- This is the surface that a finger stub presses to drive a prosthetic finger.
- It lies in a rigid nylon cup 20 mm long. Across the stub, the cup has a 3 mm flat floor, then an 8 mm inside radius through 75 degrees on each side.
- The stub is 16 mm wide and 19 mm deep. A lever above it stands 20.5 mm over the cup's floor.
- The stub presses with up to 29 N, thousands of times a day. Average pressure must stay below 120 kPa.
- Sweat is constant, and a clinic changes this part at each service.
- 200 a year.

The gap sets the thickness. With 1 mm of lining, 19.5 mm is left under the lever for a 19 mm stub, and the trough is 16.5 mm across for a 16 mm one. At 1.5 mm the trough would be 15.6 mm across and pinch the stub.

The liner covers the whole cup, 20 mm long and up both sides through the full 75 degrees, so no bare surface inside the cup meets the skin. A stub that fills the cup's length then bears on 16 × 20 = 320 mm², and 29 N gives 91 kPa on average.

Felt spreads the load over small bumps, breathes and can take up sweat. It is cut flat as a plain rectangle and pressed into the cup, so it needs no shaped mould. Glue holds it, and a clinic can peel it out and fit another.

The part in FreeCAD (millimetres):

```python
"""Ring liner."""

import math

import FreeCAD as App
import Part
from FreeCAD import Vector

LEVER_LONG, LEVER_SHORT = 39.5, 31.5
CRADLE_R = 9
CRADLE_FLAT = 3
LINER_T = 1
CUP_T = 1
CUP_ANGLE = 75
CUP_LENGTHS = {LEVER_LONG: 20, LEVER_SHORT: 15}

LINER_R = CRADLE_R - CUP_T - LINER_T


def trough(radius, thickness):
    """A cup's or liner's section, about the middle of its flat underside."""
    outer = radius + thickness

    def point(side, r, angle):
        a = math.radians(angle)
        return Vector(0, side * (CRADLE_FLAT / 2 + r * math.sin(a)), outer - r * math.cos(a))

    def bend(side, r, start, end):
        return Part.Arc(*[point(side, r, angle) for angle in (start, CUP_ANGLE / 2, end)]).toShape()

    edges = [
        Part.makeLine(point(-1, outer, 0), point(1, outer, 0)),
        bend(1, outer, 0, CUP_ANGLE),
        Part.makeLine(point(1, outer, CUP_ANGLE), point(1, radius, CUP_ANGLE)),
        bend(1, radius, CUP_ANGLE, 0),
        Part.makeLine(point(1, radius, 0), point(-1, radius, 0)),
        bend(-1, radius, 0, CUP_ANGLE),
        Part.makeLine(point(-1, radius, CUP_ANGLE), point(-1, outer, CUP_ANGLE)),
        bend(-1, outer, CUP_ANGLE, 0),
    ]
    return Part.Face(Part.Wire(edges))


length = CUP_LENGTHS[LEVER_LONG]

section = trough(LINER_R, LINER_T)
liner = section.extrude(Vector(length, 0, 0))

result = liner
Part.show(result)
```
